A robot picks up goals by their poles between two long jaws, and this is the face of the moving one. It is carried by a 25.4 mm crossbar, in a clear length of 184 mm between two corner clamps. Poles are 26.7 mm across, at right angles to the bar's length, with a 35 mm cap on top that the jaws must pass on the way down. A pole may arrive up to 75 mm either side of the middle and must then not slide along the jaw. The opposite jaw's face closes to 37.3 mm from the crossbar's axis. Clamping force is up to 220 N. The arm is short of torque, so keep the part light and shallow. One a year, used indoors.

One wide V would centre the pole but would be far too deep. A row of small seats is shallow, and one is near wherever the pole arrives. Six seats at 29.5 mm pitch span 174 mm, or 87 mm each way. Their 15 mm radius takes the 13.35 mm pole with play, and the tips between them are under 3 mm wide, so a pole well off a tip's middle slips into a seat. One that meets a tip nearly square does not: at a friction coefficient of 0.2 it stays pinched there if it is within about 6.5 mm of the tip's middle. Round the five tips that makes 65 of the 150 mm over which poles may arrive, and there the bar misses the need: friction alone holds the pole, and a knock can send it up to 15 mm along the jaw. Open the jaws, shift them 15 mm sideways and grip again.

The seat floors are 14.8 mm from the axis. Fully shut, 22.5 mm would remain, so a 26.7 mm pole is gripped before the jaws reach their end. Only 1.9 mm of plastic lies between seat and crossbar, and the metal takes the force.

It is printed in PETG, 183.4 mm long and 34 mm high. Six M3 bolts through bar and crossbar keep it from turning. The seats' upper and lower edges are chamfered to lead the cap past.

The model, in build123d:

```python
"""Scalloped bar. The vice's moving jaw, with six seats for a pole."""

from build123d import *

X = Vector(1, 0, 0)
Z = Vector(0, 0, 1)
CUT = Mode.SUBTRACT
CLEAR = {3: 3.4, 4: 4.5, 5: 5.5, 2.9: 3.4, 3.5: 4}  # clearance holes
LEAD_IN = 0.5
TUBE_SEAT = 25.8
BLOCK = 34  # height of the bar and of the corner clamps
INNER_X = 143
CORNER = 68
TRAP_AF = 5.9
TRAP_DEPTH = 1.8
SCALLOPS, SCALLOP_PITCH, SCALLOP_R, SCALLOP_FLOOR, SCALLOP_TIP = 6, 29.5, 15, 14.8, 23
SCALLOP_X = [(k - (SCALLOPS - 1) / 2) * SCALLOP_PITCH for k in range(SCALLOPS)]
SCALLOP_EDGE = 2.5  # chamfer that leads a goal's cap past the tips


def rod(d, start, way, length, mode=Mode.ADD):
    """A cylinder that runs from start along way."""
    with Locations(Plane(start, z_dir=way).location):
        Cylinder(d / 2, length, align=(Align.CENTER, Align.CENTER, Align.MIN), mode=mode)


def lead_in(d, mouth, way):
    """A chamfer at the mouth of a bore that runs along way."""
    with Locations(Plane(mouth, z_dir=way).location):
        Cone(d / 2 + LEAD_IN, d / 2 - LEAD_IN, 2 * LEAD_IN, align=(Align.CENTER, Align.CENTER, Align.MIN), mode=CUT)


def holes(d, centres):
    with Locations(*centres):
        Circle(d / 2, mode=CUT)


def hexagon(across_flats, mode=Mode.ADD):
    RegularPolygon(across_flats / 2, 6, major_radius=False, mode=mode)


def bolt_way(centres, traps=(1, -1)):
    """M3 clearance through the bar, with a pocket for the head or the nut in its upper and lower face."""
    for x, y in centres:
        rod(CLEAR[3], (x, y, -BLOCK), Z, 2 * BLOCK, CUT)
    for way in traps:
        with BuildSketch(Plane.XY.offset(way * BLOCK / 2)) as pockets, Locations(*centres):
            hexagon(TRAP_AF)
        extrude(pockets.sketch, amount=-way * TRAP_DEPTH, mode=CUT)


half = INNER_X - CORNER + BLOCK / 2 - 0.3
with BuildPart() as bar:
    with BuildSketch():
        Polygon((-half, -SCALLOP_TIP), (half, -SCALLOP_TIP), (half, BLOCK / 2 - 2), (-half, BLOCK / 2 - 2), align=None)
        holes(2 * SCALLOP_R, [(x, -SCALLOP_FLOOR - SCALLOP_R) for x in SCALLOP_X])
    extrude(amount=BLOCK / 2, both=True)
    for way in (Z, -Z):
        with Locations(*[Plane(Vector(x, -SCALLOP_FLOOR - SCALLOP_R) + way * BLOCK / 2, z_dir=-way).location for x in SCALLOP_X]):
            Cone(SCALLOP_R + SCALLOP_EDGE + 1, SCALLOP_R - 1, 2 * (SCALLOP_EDGE + 2), mode=CUT)
    rod(TUBE_SEAT, (-half, 0, 0), X, 2 * half, CUT)
    for way in (X, -X):
        lead_in(TUBE_SEAT, way * -half, way)
    bolt_way([(x, 0) for x in SCALLOP_X])

result = bar.part
```
